This part holds one 22.2 x 58 fuse and swings it in and out of its clips by hand. Datum is the pivot axis: u along the fuse, v toward the front, x from the middle.
- Fuse axis at v -18, ends at u -21.5 and 36.5. It is loaded from the top, by fingers.
- Clip jaws grip the caps' sides at u -17.5 and 31.5, each 8.5 wide.
- Bearings: holes on both sides, tapering from 5.27 at x 10.2 to 5.14 at x 17.5.
- Swing 58 degrees; must stay put at both ends. A fixed tooth stands at mid-swing, tip at radius 36.6, flanks 25 degrees.
- Hand force 80 N, about 52 from the pivot; up to 100 N a bearing.
- A 3 x 14 dowel at v 16, u 36.3 links it to the next carrier, half in each.
- A lamp insert, 13.2 x 18.2, drops in from u 41.2; its lamp faces forward at u 27.3.
- Pole width 35. Live parts at 690 V. 100,000 a year; two mould slides at most.

A fuse must slide in easily, stay put and leave its caps bare for the jaws. The pocket is a ring from u -4.5 to 18.3 with a slotted foot, 22.6 in bore at the foot and opening with draft. Some 18 mm of fuse stands beyond the ring for the fingers.

I choose PA6-GF30 V0 because the part also has to be a spring. A leaf 1.2 thick on its back reaches 1.2 past the tooth's tip. Each end bends over a length of 15, a strain of 1.5 x 1.2 x 1.2 / 15² = 1 %. One end holds the carrier shut, the other open, with no added part.

The trunnions are 5.0 across at the root with a 2.1 core. At 100 N and a 3.7 lever they see about 31 MPa.

The mould parts across the width. One slide draws pocket, lamp room and handle hollow, another the window. Thick places are cored from the sides, and blind seats keep the dowel captive.

CAD program (build123d, mm):

```python
"""Carrier."""

from math import asin, cos, degrees, radians, sin, tan
from build123d import *

HALF, HEIGHT, FRONT, BACK = 17.5, 112, 43, -5.5
WALL = 1.6
DRAFT = 0.5
SLOPE = tan(radians(DRAFT))
PIVOT, PIVOT_D = (38.5, 44), 5.2
NOSE_LOW, NOSE_HIGH = 47.5, 92.5  # DIN 43880 nose, 45 high
ROOF_R = 50
CHEEK = [(51.2, NOSE_LOW), (52.6, 47.9), (53.7, 48.8), (57, 53.6), (59.7, 58.8), (57.8, 71), (53.2, 81)]
BACK_TOP = 96  # the back slopes from here, so that the unit tilts onto a rail that lies on a plate
RAIL_LOW, RAIL_HIGH, RAIL_SLOT, HOOK = 52.7, 88, 1.2, 85.3  # foot for the IEC 60715 hat rail 35 x 7.5
SHUT = 10
FUSE_L, FUSE_V, FUSE_FOOT, BORE_D, RING_R = 58, -18, -21.5, 22.6, 13.4  # pocket for an IEC 60269-2 fuse 22 x 58
FOOT_T, RING_LOW, RING_HIGH, LIP_EDGE, LIP_TOP, TAB_TOP, SPINE, GROOVE_HALF = 1.2, -4.5, 18.3, -24.4, 30, 33.5, 6, 2.5
BOX_HALF, BOX_BACK, BOX_FRONT, BOX_TOP = 10, -6.2, 12.3, 41.2
COVER_W, COVER_L, COVER_V, COVER_T, LAMP_ROOM = 13.2, 18.2, 4.3, 1.5, 12.6
HANDLE_HALF, WING_END, TRAY_HALF, TRAY_RIM, TRAY_FLOOR, HANDLE_RIBS = 17.3, 20.3, 15, 39.5, 33.2, (-11.9, -5.7, 5.7, 11.9)
HANDLE = [(22.3, 53.8), (21, 37.7), (19.6, 38), (18.9, 31.7), (20.4, 31.4), (18.1, 16.4), (14.4, 7.5), (12.8, 5.6),
          (9, 5.6), (13, 14), (13, 30), (7.4, TRAY_RIM), (10.5, 47.9)]
APRON_GROOVE, LINK, LINK_D, LINK_L = (18, 15.7), (16, 36.3), 3, 14
SILL_SWEEP, NECK = 13, -3.4
HEEL = [(NECK, 4.2), (NECK, 5.2), (-0.25, SILL_SWEEP)]  # lies on the sill when open
WINDOW = Pos(0, -18.4, 27.3)
WINDOW_SIZE = (13, 5.2)
WINDOW_HOLE = (10.4, 2.6)
WINDOW_LEG = 5.95
LEAF_V, LEAF_L, LEAF_T, LEAF_HALF, LEAF_ROOT = -33.6, 16, 1.2, 4, 1  # detent leaf: one end holds shut, the other open
BLADE_FRONT = -3.1
BLADE_END = 11.2
BARB_U = 32
BARB_W = 2.6
STRIP_W = 3.6
SIDE = Plane((0, 0, 0), x_dir=(0, -1, 0), z_dir=(-1, 0, 0))
ACROSS, AHEAD, UP = Vector(1, 0, 0), Vector(0, -1, 0), Vector(0, 0, 1)
CUT, KEEP, STANDING = Mode.SUBTRACT, Mode.INTERSECT, (Align.CENTER, Align.CENTER, Align.MIN)


def polar(radius, angle, centre=PIVOT):
    return centre[0] + radius * cos(radians(angle)), centre[1] + radius * sin(radians(angle))


def pair(start, end, middle=0):
    return [(middle + start, middle + end), (middle - start, middle - end)]


def field(x0, x1, y0, y1, mode=Mode.ADD):
    """A rectangle by its edges."""
    with Locations(((x0 + x1) / 2, (y0 + y1) / 2)):
        Rectangle(abs(x1 - x0), abs(y1 - y0), mode=mode)


def shape(points, mode=Mode.ADD):
    """A polygon through the points, whichever way round they run."""
    area = sum(a[0] * b[1] - a[1] * b[0] for a, b in zip(points, points[1:] + points[:1]))
    Polygon(*(points if area > 0 else points[::-1]), align=None, mode=mode)


def drafted(spans, mode=Mode.ADD, along=ACROSS):
    """Extrudes the last sketch over each span (start, end), narrowing by the mould's draft."""
    faces, solids = extrude(amount=1, dir=along, mode=Mode.PRIVATE).faces().group_by(Axis((0, 0, 0), along))[0], []
    for start, end in spans:
        for face in faces:
            prism = Solid.extrude(face.translate(along * start), along * (end - start))
            walls = [f for f in prism.faces() if abs(f.normal_at().dot(along)) < 0.5]
            solids.append(prism.draft(walls, Plane(along * start, z_dir=along * (end - start)), DRAFT))
    add(Part() + solids, mode=mode)


def pole_outline():
    """The housing from the side, to trim the handle's wings. Its sizes, and PIVOT, run from the rail seat and the bottom face."""
    roof = [polar(ROOF_R, a) for a in (66.2, 70, degrees(asin((NOSE_HIGH - PIVOT[1]) / ROOF_R)))]
    with BuildSketch() as outline:
        with BuildLine():
            Polyline(roof[2], (FRONT, NOSE_HIGH), (FRONT, HEIGHT), (-2.7, HEIGHT), (BACK, BACK_TOP),
                     (BACK, HOOK), (-2.6, HOOK), (-RAIL_SLOT, HOOK + 1), (-RAIL_SLOT, RAIL_HIGH), (0, RAIL_HIGH),
                     (0, RAIL_LOW), (BACK + 0.6, RAIL_LOW), (BACK, RAIL_LOW - 0.7),
                     (BACK, 2.5), (-2.2, 0), (FRONT, 0), (FRONT, NOSE_LOW), CHEEK[0])
            for k in (0, 2, 4):
                ThreePointArc(*CHEEK[k:k + 3])
            Line(CHEEK[-1], roof[0])
            ThreePointArc(*roof)
        make_face()
    return outline.sketch


def fuse_pocket():
    """Foot, spines, ring, guide lip and lamp box of the carrier, still solid."""
    foot = FUSE_FOOT - FOOT_T
    with BuildPart() as pocket:
        with Locations((0, -FUSE_V, foot - 1)):
            Cylinder(RING_R, FUSE_L, align=STANDING)
        with BuildSketch(SIDE):  # the lip stands above the ring; the foot's corner swings clear of the rail seat
            shape([(-33, foot + 4.9), (-29.9, foot), (-7, foot), (-7, RING_HIGH), (LIP_EDGE, RING_HIGH), (LIP_EDGE, TAB_TOP), (-33, TAB_TOP)])
        drafted(pair(0, HALF), KEEP)
        with BuildSketch(SIDE):  # front spine, hub, heel and lamp box
            shape([(-10, foot), (-6, foot), (NECK, foot + 0.45), (NECK, -4), (1.5, -1.5), (0.9, 2.2), *HEEL, (BOX_FRONT, 16), (BOX_FRONT, BOX_TOP),
                   (BOX_BACK, BOX_TOP), (BOX_BACK, RING_HIGH), (-10, RING_HIGH)])
        drafted(pair(0, BOX_HALF))
        with BuildSketch(Plane.XZ):  # the lower cap stays bare for its jaws
            shape([(SPINE, foot - 1), (HALF, foot - 1), (HALF, RING_LOW + 0.2), (SPINE, RING_LOW)])
            mirror(about=Plane.YZ)
        extrude(amount=-40, mode=CUT)
        with BuildSketch(Plane.XZ.offset(FUSE_V)):  # shoulders of the lip
            shape([(SPINE - 1, TAB_TOP + 0.5), (SPINE, TAB_TOP - 1), (SPINE, LIP_TOP + 0.3), (9, LIP_TOP), (11, LIP_TOP - 2), (11, TAB_TOP + 0.5)])
            mirror(about=Plane.YZ)
        extrude(amount=-20, mode=CUT)
        with BuildSketch(SIDE):  # lip and ring swing between the upper jaws
            shape([(-21.2, RING_HIGH + 1), (-29, 12), (-29, TAB_TOP), (-21.2, TAB_TOP)])
        drafted(pair(HALF, BOX_HALF), CUT)
    return pocket.part


def handle_tray():
    """The hollow in the back of the handle, crossed by the link pin's tube."""
    with BuildPart() as tray:
        with BuildSketch(SIDE):
            shape([(0, TRAY_RIM), (9.4, TRAY_RIM), (13.3, TRAY_FLOOR + 0.6), (13.5, LINK[1]), (18, 37), (18.1, TRAY_RIM),
                   (19.5, TRAY_RIM + 0.3), (20.5, 60), (0, 60)])
            with Locations(LINK):
                Circle(LINK_D / 2 + 1.1, mode=CUT)
        extrude(amount=HALF, both=True)
        with BuildSketch():
            Rectangle(2 * TRAY_HALF, 60)
        drafted([(60, 30)], KEEP, UP)
    return tray.part


def tray_webs(places, thickness, profile):
    with BuildPart() as webs:
        with BuildSketch(), Locations(*[(x, -15) for x in places]):
            Rectangle(thickness, 16)
        drafted([(TRAY_FLOOR - 0.2, 51)], along=UP)
        with BuildSketch(SIDE):
            shape(profile)
        extrude(amount=HALF, both=True, mode=KEEP)
    return webs.part


def carrier_hollows():
    """Room for the lamp, fuse pocket and groove for the strips: all open toward the fuse's top."""
    ledge = BOX_TOP - COVER_T
    with BuildPart() as hollows:
        with BuildSketch(), Locations((0, -COVER_V)):
            RectangleRounded(COVER_W + 0.2, COVER_L + 0.2, 1.1)
        drafted([(BOX_TOP, BLADE_END - 1)], along=UP)
        with BuildSketch(SIDE):  # floor of the lamp room
            shape([(-6, BLADE_END - 0.2), (-2.8, BLADE_END - 0.2), (-1.4, 14.6), (4, 14.6), (LAMP_ROOM - 0.05, 23),
                   (LAMP_ROOM + 0.15, ledge), (15, ledge), (15, BOX_TOP), (-6, BOX_TOP)])
        extrude(amount=HALF, both=True, mode=KEEP)
        with BuildSketch(Plane.XY.offset(BOX_TOP)), Locations((COVER_W / 2, 1.2 - COVER_V)):  # notch to prise the cover out
            Rectangle(2.8, 2.2)
        extrude(amount=-2.5)
        with Locations((0, -FUSE_V, FUSE_FOOT)):
            Cone(BORE_D / 2, BORE_D / 2 + 65 * SLOPE, 65, align=STANDING)
            Box(2 * GROOVE_HALF, 14, 2 * WALL)  # slot in the foot
        with BuildSketch():
            field(-GROOVE_HALF, GROOVE_HALF, 4, 9)
        drafted([(BOX_TOP, FUSE_FOOT)], along=UP)
        with BuildSketch(SIDE):  # the lower strip passes under the blade
            shape([(-5, 7), (-2.6, 10.6), (-2.2, 13), (-5, 13)])
        extrude(amount=STRIP_W / 2 + 0.3, both=True)
    return hollows.part


def window_hollow():
    with BuildPart() as hollow:
        with BuildSketch(Plane.XZ):
            SlotOverall(WINDOW_SIZE[0] + 0.2, WINDOW_SIZE[1] + 0.2)
        drafted([(3, 0)], along=AHEAD)
        with BuildSketch(Plane.XZ):
            Rectangle(*WINDOW_HOLE)
        drafted([(0, -WINDOW_LEG - 0.5)], along=AHEAD)
    return WINDOW * hollow.part


with BuildPart() as carrier:
    with BuildSketch(SIDE) as handle:  # handle and apron
        shape(HANDLE)
        fillet(handle.vertices().sort_by(Axis.Y)[-1], 1)
        fillet(handle.vertices().sort_by_distance((*HANDLE[6], 0))[0], 8)
        Circle(SILL_SWEEP, mode=CUT)
        with Locations(APRON_GROOVE):
            SlotOverall(6, 2.4, rotation=-18, mode=CUT)
    drafted(pair(0, HANDLE_HALF))
    with BuildSketch(SIDE):  # the wings shut on the cheeks; the apron runs between them
        add(Rot(0, 0, SHUT - 0.1) * Pos(-PIVOT[0], -PIVOT[1]) * pole_outline())
        field(0, 25, 0, WING_END)
        field(5, 25, 0, 60, KEEP)
    drafted(pair(HALF, RING_R), CUT)
    add(handle_tray(), mode=CUT)
    with BuildSketch(SIDE):  # web from lamp box to apron, round the sill
        shape([(0.5, 12), (9, 7), (12.5, 9), (13.4, 14), (13.4, 31), (8, 38), (0.5, 38)])
        Circle(SILL_SWEEP, mode=CUT)
    drafted(pair(0, BOX_HALF))
    with BuildSketch(), Locations((0, 0.9 - BOX_FRONT)):  # front rim of the lamp box
        RectangleRounded(COVER_W + 2.2, 6.4, 1.8)
    drafted([(TRAY_FLOOR, BOX_TOP)], along=UP)
    add(fuse_pocket())
    add(tray_webs(HANDLE_RIBS, 1.3, [(9, 39.3), (13, TRAY_FLOOR), (18.5, TRAY_FLOOR), (18.5, 38.5), (20.5, 39), (20.5, 50),
                                     (14.2, 40.8), (12, 39.3)]))  # four ribs
    add(tray_webs((BOX_HALF - 1.2, 1.2 - BOX_HALF), 2.6, [(8.2, 39), (13.6, TRAY_FLOOR), (13.8, 37), (12.4, 45.8), (11.2, 46.5),
                                                          (10, 45.9), (8.4, BOX_TOP)]))  # two lugs that run under the visor
    with BuildSketch(SIDE), Locations((LEAF_V, 0)):  # detent leaf
        SlotCenterToCenter(2 * LEAF_L, LEAF_T, rotation=90)
        field(0, 3.5, -LEAF_ROOT, LEAF_ROOT)
    drafted(pair(0, LEAF_HALF))
    with BuildSketch(SIDE):  # trunnions, with a lead-in
        Circle(PIVOT_D / 2)
    drafted(pair(0, HANDLE_HALF))
    chamfer([carrier.edges().filter_by(GeomType.CIRCLE).sort_by_distance((x, 0, 0))[0] for x in (-HALF, HALF)], 0.5)
    with BuildSketch(SIDE) as coring:  # thick places are cored from both sides
        shape([(5.2, 13.7), (11.2, 9.8), (13.5, 14), (13.5, 18.5), (16.8, 19.6), (16, 24.2)])
        fillet(coring.vertices(), 0.8)
        with Locations((0, 0), LINK, (LINK[0], LINK[1] - 4.1)):
            Circle(1.1)
    drafted(pair(HALF, 1), CUT)
    with BuildSketch(SIDE):
        shape([(11, 24.8), (15.6, 24.8), (13.8, 29.8), (11, 29.8)])
        shape([(-7.8, -3), (-4.8, -3), (-4.8, 5.5), (-3.2, 9.5), (-6, 10.5), (-6, 16.8), (-7.8, 16.8)])
    drafted(pair(HALF, BOX_HALF - 2.2), CUT)
    with BuildSketch(SIDE):  # windows for the cover's barbs
        field(BLADE_FRONT - 0.2, BLADE_FRONT + BARB_W + 0.2, BARB_U - 2.2, BARB_U + 0.15)
    extrude(amount=BOX_HALF, both=True, mode=CUT)
    with Locations(SIDE.offset(HALF), SIDE.offset(-HALF)), Locations(LINK):  # blind seats: the link pin is captive between two handles
        Hole((LINK_D + 0.15) / 2, LINK_L / 2 + 0.2)
    add([carrier_hollows(), window_hollow()], mode=CUT)

result = carrier.part
```
